Please design the rod that guides a hand-lifted carriage in a laboratory stand. Two stand side by side in each product, so we need 3,000 a year.

Take the rod's foot as zero. It stands on a steel plate, and an M6 screw comes up 16 mm into it. At the top an M6 screw enters 8 mm through a yoke that ties the rods together. A rubber bumper, 3 mm thick, sits round the rod just under the yoke.

The carriage is 91 mm high and travels 110 mm, starting 2 mm above the foot. It slides on PTFE-lined bushes with a 14.06 mm bore, which want a smooth, hard-wearing surface and run without grease.

The worst load is a hand pushing the empty head down: it bends each rod with 6.7 N m. Solvent vapour and splashed water reach the rod, and nobody will oil it.

Ground stainless bar already has the surface that a lined bush needs, so the running face is left as bought. Grade 303 turns and taps easily and needs no plating against water or solvent vapour. The lathe only faces the ends, chamfers them by 0.5 mm and cuts the threads.

The diameter is 14 mm, which leaves 0.06 mm of play in the bushes. At the foot, where the thread hollows the rod, 6,700 N mm / 260 mm3 = 26 MPa, which is low for this steel.

The length adds up from what it carries: 2 mm below the carriage, 91 mm of carriage, 110 mm of travel and 3 mm of bumper make 206 mm.

The M6 thread is 18 mm deep at the foot and 12 mm at the top, so neither screw runs out of thread before it clamps. The chamfers let the bushes slide on without scraping their lining.

The part in build123d (millimetres):

```python
"""Guide rod."""

from build123d import *

PITCH = {3: 0.5, 4: 0.7, 5: 0.8, 6: 1, 8: 1.25, 10: 1.5}
UP = (Align.CENTER, Align.CENTER, Align.MIN)
Z = Vector(0, 0, 1)
ROD_D = 14
ROD_L = 206


def hole(at, along, d, depth, **more):
    return dict(at=list(Vector(at)), along=list(along), d=d, depth=depth, **more)


def tapped(at, along, m, depth):
    return hole(at, along, round(m - PITCH[m], 1), depth + 4 * PITCH[m], tap=m, tap_depth=depth)


def bores(holes):
    """What these holes take away; threads at their major diameter."""
    cuts = []
    for h in holes:
        mouth = Plane(h["at"], z_dir=h["along"])
        for d, depth in (h.get("ream", h["d"]), h["depth"]), (h.get("tap"), h.get("tap_depth")):
            if d:
                cuts.append(Solid.make_cylinder(d / 2, depth + 0.5, mouth.offset(-0.5)))
        if sink := h.get("countersink"):
            cuts.append(Solid.make_cone(sink / 2 + 0.5, 0, sink / 2 + 0.5, mouth.offset(-0.5)))
    return cuts


ROD_HOLES = [tapped((0, 0, 0), Z, 6, 18), tapped((0, 0, ROD_L), -Z, 6, 12)]

with BuildPart() as rod:
    Cylinder(ROD_D / 2, ROD_L, align=UP)
    chamfer(rod.edges().filter_by(GeomType.CIRCLE), 0.5)
    add(bores(ROD_HOLES), mode=Mode.SUBTRACT)

result = rod.part
```
